A cable outlet at the end of a rental gripper needs a cover against knocks and wires; 1,200 are needed a year. Datum: centre of its screw pattern on the end plate's outer face, x outward, z up.
- M3 socket screws on a 22 square, into threads behind the plate.
- Inside: a level board 21 wide, its underside at z = -3.75, reaching x = 13.2. On it lie two arms out to y = ±10.25 and up to z = 1.85.
- Under the board: the outlet, 8.3 wide, from x = 0 to 14 and down to z = -13.35. The cable's plug enters from below. Beside the outlet hang two screw heads, 4 across, at x = 7 and y = ±8, down to z = -5.35.
- No 1 mm wire may get in round the outlet.
- The plate is 35 wide, and the cap may stand out 30 at most.
- The cap doesn't carry the plug's force.

Board and outlet form a T, wide across and narrow downward. A cross-shaped hood wraps that closely and leaves four corners free for the screws, which sit outside on a 3 mm flange where a key reaches them.

It is moulded in dark grey PC-ABS, which takes knocks well. The form needs only a plain two-plate mould without slides, which 1,200 a year can carry. For that the sides have 0.6° of draft. The walls are 1.5, and 0.8 beyond the outlet's end.

The cap is 29.5 square and stands 15 out, just clear of the board's end. Its arms are 15 wide, which leaves 0.75 to the M3 heads. The notch for the outlet is open towards the plate, so it comes out of the mould with the rest. It leaves 0.45 on each side, too little for the wire. The screws go in dry, with a nylon patch, because liquid thread lock cracks this plastic.

CAD program (CadQuery, mm):

```python
"""Cap. The origin is the brief's datum, but here z points outward, y up and x across.

CAP_Z and BOARD_Z are heights from the gripper's base; the datum lies at CAP_Z.
"""

import math
import cadquery as cq

CLEAR = {2: 2.2, 2.5: 2.7, 3: 3.4}
CAP_Z, CAP_S, CAP_H, CAP_R, CAP_ARM, CAP_FLANGE, CAP_PITCH = 25.25, 29.5, 15, 3.5, 15, 3, 22
CAP_RELIEF_R, CAP_EDGE = 2.5, 0.7
CAP_WALL, CAP_INSIDE_R, OUTLET_WALL, OUTLET_PLAY = 1.5, 0.5, 0.8, 0.45  # OUTLET_WALL: beyond the outlet's end
DRAFT = 0.6  # of the cap's sides
BOARD_Z = 21.5
OUTLET = (14, 8.3, 9.6)


def window(x0, x1, y0, y1, r):
    """A rectangle between limits, with corners of radius r."""
    return (
        cq.Sketch()
        .push([((x0 + x1) / 2, (y0 + y1) / 2)])
        .rect(x1 - x0, y1 - y0)
        .reset()
        .vertices()
        .fillet(r)
    )


def cap_skin():
    """The cap's outside: a flange, and a cross between four reliefs for the screws."""
    lean, corner = CAP_H * math.tan(math.radians(DRAFT)), CAP_ARM / 2
    half = CAP_S / 2
    skin = cq.Workplane("XY").placeSketch(window(-half, half, -half, half, CAP_R)).extrude(CAP_H, taper=DRAFT)
    relief = (
        cq.Workplane("XY", origin=(0, 0, CAP_H))
        .placeSketch(window(corner - lean, CAP_S, corner - lean, CAP_S, CAP_RELIEF_R))
        .extrude(CAP_FLANGE - CAP_H, taper=DRAFT)
    )
    for turn in range(0, 360, 90):
        skin = skin.cut(relief.rotate((0, 0, 0), (0, 0, 1), turn))

    def exposed(edge):
        """The edges of the top, and the upright ones at the ends of the arms."""
        c = edge.Center()
        return c.z > CAP_H - 0.01 or (c.z > CAP_H / 2 and max(abs(c.x), abs(c.y)) > half - 1)

    return skin.edges().filter(exposed).fillet(CAP_EDGE)


def cap_room(z):
    """The cross-shaped room inside the cap, at the height z."""
    wall = CAP_WALL + z * math.tan(math.radians(DRAFT))
    long, short = CAP_S / 2 - wall, CAP_ARM / 2 - wall
    half = [(short, -long), (short, -short), (long, -short), (long, short), (short, short), (short, long)]
    corners = half + [(-x, y) for x, y in half[::-1]]
    inner = cq.selectors.BoxSelector((-short - 0.1, -short - 0.1, -1), (short + 0.1, short + 0.1, 1))
    return (
        cq.Sketch()
        .polygon(corners + corners[:1])
        .vertices(">X or <X or >Y or <Y")
        .fillet(CAP_INSIDE_R)
        .reset()
        .vertices(inner)
        .fillet(CAP_RELIEF_R + wall)
        .reset()
        .moved(cq.Location(cq.Vector(0, 0, z)))
    )


def cap_core():
    return (
        cq.Workplane("XY")
        .placeSketch(cap_room(0), cap_room(CAP_H - CAP_WALL))
        .loft(ruled=True)
        .faces(">Z")
        .edges()
        .fillet(CAP_INSIDE_R - 0.1)
    )


screws = cq.Workplane("XY").rarray(CAP_PITCH, CAP_PITCH, 2, 2).circle(CLEAR[3] / 2).extrude(CAP_FLANGE)

notch = OUTLET[1] / 2 + OUTLET_PLAY
outlet = (
    cq.Workplane("XY")
    .placeSketch(window(-notch, notch, -CAP_S, BOARD_Z + OUTLET_PLAY - CAP_Z, CAP_INSIDE_R))
    .extrude(CAP_H - OUTLET_WALL, taper=DRAFT)
)

result = cap_skin().cut(cap_core()).cut(screws).cut(outlet)
```
